- Job: bring five small idlers of a code lock back to their rest position over their last 20 degrees and hold them there, lightly, whichever of them have been used. A shaft geared to them turns them back as far as that.
- Datum: the idlers' common axis, which runs parallel to a flat ceiling 7 mm above it.
- Each idler has a cam track 5.1 mm wide, at a pitch of 13.5 mm. Its radius is 3.7 mm over most of the turn and falls along a ramp to 2.4 mm. At rest the ramp faces the ceiling.
- The ceiling is free for fixing from 9 to 13.9 mm to the left of the axis, and takes M2 threads there.
- Every idler turns up to 120 degrees and back at each use, for 50,000 openings.
- Button force is limited, so a push of 1 N on each track is the most we can spend.
- Dry rooms, a trace of grease. One set per lock, 50,000 a year.

Five separate springs would mean five parts to place, so I use one comb: a spine 4.2 mm wide with five fingers, each 4 mm wide to stay on its track. It is blanked from hard 301 stainless strip, 0.15 mm thick, and formed in the same run. Five holes of 2.2 mm take M2 screws, one behind each finger, so no finger lifts its neighbour.

The fingers slope down at 26.5 degrees and are about 10 mm long. That makes each one a soft cantilever of about 0.55 N/mm. Riding up to the 3.7 mm rim lifts it to about 1.6 mm above its free position, so it presses with some 0.87 N, still under 1 N. The bending stress at the root is then about 630 MPa, which hard strip stands.

The slope also sets the force at rest. At 24.5 degrees the nose would only just touch the ramp, and hold the idler there with practically no force. The 2 degrees more set each nose about 0.36 mm lower, for 0.2 N at rest.

Each finger ends in a nose, bent up by 75 degrees, so a round surface and not a cut edge slides on the track. Root and nose have an inside radius of 0.6 mm, four times the thickness.

CAD program (FreeCAD, mm):

```python
"""Idler spring. Its origin is at the root of the fingers, on the face that lies against the ceiling; the idlers' axis runs along y at x = 9.5, z = -7."""

import math

import FreeCAD as App
import Part
from FreeCAD import Vector

PITCH = 13.5
KEY_Y = [44 - PITCH * i for i in range(5)]
COMB_T, COMB_R, COMB_X, SPINE_W, FINGER_W, FINGER_Y, FINGER_TAIL = 0.15, 0.6, -5.6, 4.2, 4, -7.3, 1
FINGER_ANGLE, FINGER_L, FINGER_NOSE = 26.5, 10.2, 75  # the free slope, which presses the nose on the ramp at rest
COMB_SCREWS = [(COMB_X - SPINE_W / 2, y + FINGER_Y) for y in KEY_Y]


def polar(centre, radius, angle):
    a = math.radians(angle)
    return centre + Vector(radius * math.cos(a), 0, radius * math.sin(a))


r_in, r_out = COMB_R, COMB_R + COMB_T

# bend centres: the root bends down, the nose bends back up
root = Vector(0, 0, -r_out)
root_end = 90 - FINGER_ANGLE
root_mid = 90 - FINGER_ANGLE / 2
nose = polar(polar(root, r_in + r_out, root_end), FINGER_L, -FINGER_ANGLE)
nose_start = -90 - FINGER_ANGLE
nose_mid = nose_start + FINGER_NOSE / 2
nose_end = nose_start + FINGER_NOSE
tail = polar(Vector(0, 0, 0), FINGER_TAIL, nose_end + 90)

root_top = Vector(0, 0, 0)
root_bottom = Vector(0, 0, -COMB_T)
slope_top = [polar(root, r_out, root_end), polar(nose, r_in, nose_start)]
slope_bottom = [polar(nose, r_out, nose_start), polar(root, r_in, root_end)]
tail_top = polar(nose, r_in, nose_end)
tail_bottom = polar(nose, r_out, nose_end)

profile = [
    Part.Arc(root_top, polar(root, r_out, root_mid), slope_top[0]),
    Part.LineSegment(slope_top[0], slope_top[1]),
    Part.Arc(slope_top[1], polar(nose, r_in, nose_mid), tail_top),
    Part.LineSegment(tail_top, tail_top + tail),
    Part.LineSegment(tail_top + tail, tail_bottom + tail),
    Part.LineSegment(tail_bottom + tail, tail_bottom),
    Part.Arc(tail_bottom, polar(nose, r_out, nose_mid), slope_bottom[0]),
    Part.LineSegment(slope_bottom[0], slope_bottom[1]),
    Part.Arc(slope_bottom[1], polar(root, r_in, root_mid), root_bottom),
    Part.LineSegment(root_bottom, root_top),
]
finger = Part.Face(Part.Wire([c.toShape() for c in profile])).extrude(Vector(0, FINGER_W, 0))
finger.translate(Vector(0, -FINGER_W / 2, 0))

# spine with its screw holes
spine_l = 4 * PITCH + FINGER_W
part = Part.makeBox(SPINE_W, spine_l, COMB_T, Vector(-SPINE_W, KEY_Y[2] + FINGER_Y - spine_l / 2, -COMB_T))
for x, y in COMB_SCREWS:
    part = part.cut(Part.makeCylinder(1.1, COMB_T, Vector(x - COMB_X, y, -COMB_T)))

fingers = [finger.translated(Vector(0, y + FINGER_Y, 0)) for y in KEY_Y]

result = part.multiFuse(fingers).removeSplitter()
Part.show(result)
```
